Design the link that hangs from a humanoid's hip roll drive and holds the drive that turns the thigh; it serves both legs, so 4,000 a year. With the roll axis fore and aft at z = 0, the roll output faces forward at y = -28 (56 mm flange entering 1 mm, six M4 on 34 mm, three 5 mm dowels on 32 mm), its 113 mm housing reaches back from y = -26 to 28, and a rear bearing strap lands at y = 29 with two M4 screws at x = ±8, z = -66. The 106 mm yaw drive stands upright below, output face down at z = -150, case seated 2 to 44 mm behind that face with four M4 radial threads 10 mm behind it; its plugs, near z = -90, need fingers from the sides and a 26 by 9 mm cable grommet at the rear. Roll peaks at 150 N m, yaw at 60, and one loaded foot carries 481 N.

The shape is a ring below, an ear in front and a landing behind, with a smooth shell between them. That suits investment casting in A356, with T6 treatment and machining at the seats.

The front ear is 74 mm wide and 9.5 mm thick. At the 150 N m peak it bends in its own plane, below the output's recess, with 150,000/(9.5 × 74²/6) = 17 MPa. Its screw heads sink into counterbores over 4.5 mm of metal. The ring is 112 mm outside, so 3 mm remains round the yaw drive, which stops on a cast shoulder 1.5 mm high.

Above the drive the hollow narrows from 103 to 56 mm and leads the load up into the ear. At the rear I leave the metal solid behind the strap's flat, since its M4 threads go 8.2 mm deep. The top is cut away 2 mm below the roll housing. Each side has a 26 by 22 mm window for fingers, and a slot at the back takes the grommet.

CAD program (build123d, mm):

```python
"""Hip yoke."""

import math
from bisect import bisect
from collections import namedtuple
from itertools import accumulate
from build123d import *

HIP_DROP = 150
Stage = namedtuple("Stage", "module sun ring planets", defaults=[3])
Drive = namedtuple("Drive", "name gears d rotor_d core bore stages ring_d rotor_wall bolts bolt circle pin pin_circle side_screw rated peak rpm")
B = Drive("B", "B", 106, 98.5, 10, 50, (Stage(0.6, 12, 96),), 63, 3.0, 6, 4, 34, 5, 32, 4, 20, 60, 195)
D = Drive("D", "D2", 59, 53.5, 14, 25, (Stage(0.4, 12, 72), Stage(0.4, 18, 72)), 33, 2.0, 3, 4, 17, 4, 17, 3, 11, 40, 90)  # 35:1; wrist roll is asked 4 N m
B3 = B._replace(gears="B3", stages=(Stage(0.6, 12, 90), Stage(0.6, 26, 90, 4)), rated=81, peak=150, rpm=46)  # 37.9:1; hip roll on one leg, 79
SERVO = Drive("E", "E", 40, 0, 0, 16, (), 0, 0, 3, 3, 13, 2.5, 13, 3, 5, 14, 30)  # bought whole, 120:1; the payload asks 4.3 N m of a wrist
LENGTH, CASE_FRONT, CASE_BACK, SIDE_SCREW_Z = 56, 2, 44, 10
SERVO_LENGTH = 40
CAP_D = 55
CAP_SEAT = 5
PILOT = 1
LEAD_IN = 0.4
STOCK = 1.5
PITCH = {3: 0.5, 4: 0.7, 5: 0.8, 6: 1.0}
CLEARANCE = {3: 3.4, 4: 4.5, 5: 5.5, 6: 6.6}
CAP_HEAD = {3: 5.5, 4: 7, 5: 8.5}
GRIP = {3: 3.5, 4: 4.5, 5: 6.5}  # metal under the head of an output screw, whose tip so stays clear of the planets
SUNK = 0.1  # countersunk heads lie this far under the surface
X, Y, Z = Vector(1, 0, 0), Vector(0, 1, 0), Vector(0, 0, 1)


def frame(origin, out, up=None):
    """A place whose z points along out and whose y points along up."""
    up = up or (Y if abs(out.Z) > 0.9 else Z)
    return Plane(origin, x_dir=up.cross(out), z_dir=out).location


def polar(radius, angle):
    return radius * math.cos(math.radians(angle)), radius * math.sin(math.radians(angle))


Seat = namedtuple("Seat", "size at outer screws idler", defaults=[False])
MID = LENGTH / 2
CORNERS = (45, 135, 225, 315)
HIP_ROLL = Seat(B3, frame((0, -MID, 0), -Y), 113, (45, 90, 270, 315), True)
HIP_YAW = Seat(B, frame((0, 0, -HIP_DROP), -Z, X), 112, CORNERS)
FRONT_EAR_FACE = frame((0, -MID, 0), -Y)
Strap = namedtuple("Strap", "at hub length foot recess")
STRAP_SCREW = 8
HIP_STRAP = Strap(frame((0, MID + 1, 0), Y), 26, 66, 16, 19)


def row(z, half_x, half_y=None, n=2):
    return z, -half_x, half_x, -(half_y or half_x), half_y or half_x, n


HIP_YOKE_ROWS = [row(-148, 56), row(-125, 56), row(-104, 56), (-86, -44.5, 44.5, -53, 51, 2), (-70, -37, 37, -49, 40, 2.3),
                 (-55, -33, 33, -44, 36, 2.6), (-26, -26, 26, -35, 20, 2.6)]
CABLE_SLOT = (26, 9)
YOKE_WINDOW = 14, -87, 26, 22  # y, z, width and height


def rod(d, z0, z1, at=Location()):
    return at * Solid.make_cylinder(d / 2, abs(z1 - z0), Plane.XY.offset(min(z0, z1)))


def block(x0, x1, y0, y1, z0, z1):
    return Solid.make_box(abs(x1 - x0), abs(y1 - y0), abs(z1 - z0), Plane((min(x0, x1), min(y0, y1), min(z0, z1))))


def cut(*solids):
    add(list(solids), mode=Mode.SUBTRACT)


def chamfered(corners):
    """Points (radius, z) of a turned profile from its corners (diameter, z) or (diameter, z, chamfer)."""
    spots, points = [Vector(c[0] / 2, c[1]) for c in corners], []
    for k, (corner, spot) in enumerate(zip(corners, spots)):
        beside = spots[k - 1], spots[(k + 1) % len(spots)]
        points += [spot + (other - spot).normalized() * corner[2] for other in beside] if len(corner) > 2 else [spot]
    return [(p.X, p.Y) for p in points]


def turned(corners, at=Location()):
    with BuildPart() as part:
        with BuildSketch(Plane.XZ):
            Polygon(*chamfered(corners), align=None)
        revolve(axis=Axis.Z)
    return at * part.part


def pad(width, height, radius, z0, z1, at=Location()):
    with BuildPart() as part:
        with BuildSketch(Plane.XY.offset(z0)):
            RectangleRounded(width, height, radius)
        extrude(amount=z1 - z0)
    return at * part.part


def teardrop(hub, length, foot):
    """Two circles, the second one a length down y, and their tangents."""
    lean = math.degrees(math.asin((foot - hub) / length))
    (x0, y0), (x1, y1) = polar(hub, lean), polar(foot, lean)
    with BuildSketch() as sketch:
        with BuildLine():
            ThreePointArc((x0, y0), (0, hub), (-x0, y0))
            Line((-x0, y0), (-x1, y1 - length))
            ThreePointArc((-x1, y1 - length), (0, -length - foot), (x1, y1 - length))
            Line((x1, y1 - length), (x0, y0))
        make_face()
    return sketch.sketch


def ear(hub, length, foot, z0, z1, edge, at=Location()):
    """A teardrop plate with its outer edge rounded."""
    with BuildPart() as part:
        extrude(Pos(0, 0, z0) * teardrop(hub, length, foot), z1 - z0, dir=Z)
        fillet(part.edges().group_by(Axis.Z)[-1], edge)
    return at * part.part


def quarter_points(a, b, n, count):
    """Points at even steps along a quarter of a section, from the x axis to the y axis; n = 2 is an ellipse, 6 nearly square."""
    rays = [polar(1, k / 2) for k in range(181)]
    fine = [Vector(a * c, b * s) / (abs(c) ** n + s ** n) ** (1 / n) for c, s in rays]
    run = [0, *accumulate((q - p).length for p, q in zip(fine, fine[1:]))]
    marks = [(bisect(run, run[-1] * k / count) - 1, run[-1] * k / count) for k in range(count)]
    return [*(fine[i] + (fine[i + 1] - fine[i]) * ((s - run[i]) / (run[i + 1] - run[i])) for i, s in marks), fine[-1]]


def outline(z, x0, x1, y0, y1, n, taper=0.0):
    """A closed section. A taper narrows it toward +y."""
    a, b = (x1 - x0) / 2, (y1 - y0) / 2
    quarter = quarter_points(a, b, n, 7)
    half = [*quarter, *(Vector(-p.X, p.Y) for p in quarter[-2:0:-1])]
    ring = [*half[3:], *(-p for p in half), *half[:3]]
    points = [Vector(x0 + a + p.X * (1 - taper * p.Y / b), y0 + b + p.Y, z) for p in ring]
    return Wire([Edge.make_spline(points, periodic=True, parameters=list(range(len(points) + 1)))])


def even(rows, count):
    """Rows at even steps, on curves that pass through the given ones and never overshoot them."""
    steps = [math.hypot(b[0] - a[0], max(abs(v - u) for u, v in zip(a[1:5], b[1:5]))) for a, b in zip(rows, rows[1:])]
    rates = [[(v - u) / h for u, v in zip(a, b)] for a, b, h in zip(rows, rows[1:], steps)]
    slopes = [rates[0], *([2 * p * q / (p + q) if p * q > 0 else 0 for p, q in zip(a, b)] for a, b in zip(rates, rates[1:])), rates[-1]]
    for i in range(count):
        s, k = i * sum(steps) / (count - 1), 0
        while k < len(steps) - 1 and s > steps[k]:
            s, k = s - steps[k], k + 1
        t, h = s / steps[k], steps[k]
        yield [(1 + 2 * t) * (1 - t) ** 2 * a + t * (1 - t) ** 2 * h * p + t * t * (3 - 2 * t) * b + t * t * (t - 1) * h * q
               for a, b, p, q in zip(rows[k], rows[k + 1], slopes[k], slopes[k + 1])]


def skin(rows, at=Location(), taper=0.0, count=16):
    """A smooth solid through rows."""
    return at * Solid.make_loft([outline(*r, taper) for r in even(rows, count)])


def tapped(m, depth, at, run_out=2):
    """A blind thread that runs down from at, with the tap drill's run-out in pitches."""
    core, drilled = m - PITCH[m], depth + run_out * PITCH[m]
    return turned([(0, 0.5), (m, 0.5), (m, -depth), (core, -depth), (core, -drilled), (0, -drilled - 0.3 * core)], at)


def countersunk(m, depth, at):
    """A hole for an ISO 10642 screw whose head lies at at."""
    head, hole = 2.24 * m, CLEARANCE[m]
    return turned([(0, 1), (head + 2, 1), (hole, (hole - head) / 2), (hole, -depth), (0, -depth)], at)


def bored(d, depth, at, lead_in=LEAD_IN):
    """A seat that runs down from at, with its lead-in."""
    return turned([(0, 0.2), (d + 2 * lead_in + 0.4, 0.2), (d, -lead_in), (d, -depth), (0, -depth)], at)


def head_d(s):
    return s.bore + 6


def bolt_spots(s):
    return [polar(s.circle / 2, 360 * k / s.bolts + (30 if s.bolts == 3 else 0)) for k in range(s.bolts)]


def dowel_spots(s):
    """The carrier's dowels, which run through the output flange into the next link."""
    return [polar(s.pin_circle / 2, angle) for angle in (90, 210, 330)]


def radial(d, angle, z):
    return Rot(0, 0, angle) * frame((d / 2, 0, z), X)


def side_screws(seat):
    return [seat.at * radial(seat.outer - 2 * SUNK, angle, -SIDE_SCREW_Z) for angle in seat.screws]


def collar_front(seat):
    """Where the bore for an idler cap begins; the smallest barrel has no room between it and the cartridge's shoulder."""
    return -CASE_BACK if seat.size.d == D.d else CAP_SEAT - LENGTH


def cut_seat(seat):
    """An H7 bore with a shoulder for the cartridge, the holes of its radial screws, and in line with it the bore that bears an idler cap."""
    s = seat.size
    cut(bored(s.d, (SERVO_LENGTH if s is SERVO else CASE_BACK) - CASE_FRONT, seat.at * Pos(0, 0, -CASE_FRONT)))
    cut(*(countersunk(s.side_screw, (seat.outer - s.d) / 2 + 0.5, at) for at in side_screws(seat)))
    if seat.idler:
        cut(bored(CAP_D, LENGTH + collar_front(seat), seat.at * Pos(0, 0, collar_front(seat))))


def cut_output_face(s, at, through, counterbore=False):
    """A pilot recess for the output flange, three reamed dowel holes and the screw holes."""
    cut(rod(head_d(s), -PILOT - 0.5, 0, at))
    cut(*(rod(s.pin, -1, through, at * Pos(p)) for p in dowel_spots(s)), *(rod(CLEARANCE[s.bolt], -1, through, at * Pos(p)) for p in bolt_spots(s)))
    if counterbore:
        cut(*(rod(CAP_HEAD[s.bolt] + 1, GRIP[s.bolt], through, at * Pos(p)) for p in bolt_spots(s)))


def pivots(half, at=Location(), way=X):
    """The two outward faces of a block on its pivot axis."""
    return [at * frame(way * sign * half, way * sign) for sign in (1, -1)]


def strap_screws(strap):
    return [Pos(x, -strap.length) for x in (-STRAP_SCREW, STRAP_SCREW)]


def strap_recess(strap, stock=0.0, reach=80):
    return rod(2 * (strap.recess - stock), stock, reach, strap.at * Pos(0, -strap.length))


def cut_strap_seat(strap):
    cut(strap_recess(strap))
    cut(*(tapped(4, 8.2, strap.at * at) for at in strap_screws(strap)))


def facing(side, spot, y):
    """A place at (x, z) that looks out of the front (side -1) or the back (side 1), y from the middle."""
    return frame((spot[0], side * y, spot[1]), Y * side)


def cable_port(seat, way):
    return frame(seat.at.position + Z * (LENGTH + (3 if seat is HIP_YAW else 2.5)), way)


def cable_slot(grow, z0, z1, at=Location()):
    return pad(CABLE_SLOT[0] + 2 * grow, CABLE_SLOT[1] + 2 * grow, CABLE_SLOT[1] / 2 + grow - 0.1, z0, z1, at)


def cable_way(seat, way=Y):
    """A slot beside the plug of a cartridge that lies along its limb."""
    return cable_slot(0, 0, 100, cable_port(seat, way))


def finger_ways(y, z, width, height):
    """A window in each side, behind the limb's widest line, through which two fingers reach a yaw drive's plugs."""
    return [pad(width, height, 8, 0, 50, at) for at in pivots(22.5, Pos(0, y, z))]


def yoke_dimple():
    return rod(9, 0, 60, facing(-1, (0, -66), 41))


def hip_yoke_casting():
    with BuildPart() as part:
        add(skin(HIP_YOKE_ROWS, count=20))
        cut(block(-60, 60, PILOT - MID, 60, -HIP_ROLL.outer / 2 - 2, 0))
        add(ear(37, 66, 38, -PILOT, 8.5, 4, FRONT_EAR_FACE))
        with BuildPart(mode=Mode.SUBTRACT):
            add(turned([(0, -HIP_DROP), (B.d - 2 * STOCK, -HIP_DROP), (B.d - 2 * STOCK, -102), (81, -86), (67, -71), (56, -63), (0, -63)]))
            cut(block(-22, 22, 16, 60, -87, -60))
        cut(strap_recess(HIP_STRAP, 1))
        cut(cable_way(HIP_YAW), yoke_dimple())
        cut(*finger_ways(*YOKE_WINDOW))
    return part.part


with BuildPart() as part:
    add(hip_yoke_casting())
    cut_seat(HIP_YAW)
    cut_output_face(B, FRONT_EAR_FACE, 12, counterbore=True)
    cut(rod(12, 0, 12, FRONT_EAR_FACE))
    cut_strap_seat(HIP_STRAP)

result = part.part
```
